A captive steel nut clamps a heat sink's aluminium base, and it needs something to turn on. Work from the nut's axis.

The base has a 7.2 mm hole, and its edge is only 4.5 mm from the axis. The nut's head has a flat face out to 7.5 mm diameter. Below it a cone narrows from 5.8 to 5 mm, and the shank ends in a lip of 5.8 mm that your part must pass over in assembly. Up to 1 mm of height is free; the nut's shank will be cut to suit.

The nut presses with 675 N and is tightened at 1.36 N·m, again at every service. When undone it rises 4.4 mm, and your part must be centred again as it comes down. Four go in each heat sink: 400,000 a year.

Without a washer, the nut's flat face would touch the aluminium only between 7.2 and 7.5 mm diameter, about 3.5 mm², and 675 N would press there at 195 MPa while turning. An outer diameter of 8.4 mm raises the area on the base to 14.7 mm² and lowers the pressure to 46 MPa. It also stays 0.3 mm inside the base's edge.

The load enters nearer the axis than it leaves, so the ring is bent. I use hard spring steel strip, 0.8 mm thick. The bore is 6 mm: it passes the 5.8 mm lip, and the cone under the head then centres it within 0.1 mm.

The part is pierced, blanked and tumbled, then coated with black PTFE so that the nut doesn't scuff it. The ring is 1.2 mm wide, more than its thickness, which suits the punch.

The part in CadQuery (millimetres):

```python
"""Washer."""

import cadquery as cq

WASHER_D, WASHER_T = 8.4, 0.8
WASHER_BORE = 6

result = (
    cq.Workplane("XY")
    .circle(WASHER_D / 2)
    .circle(WASHER_BORE / 2)
    .extrude(WASHER_T)
)
```
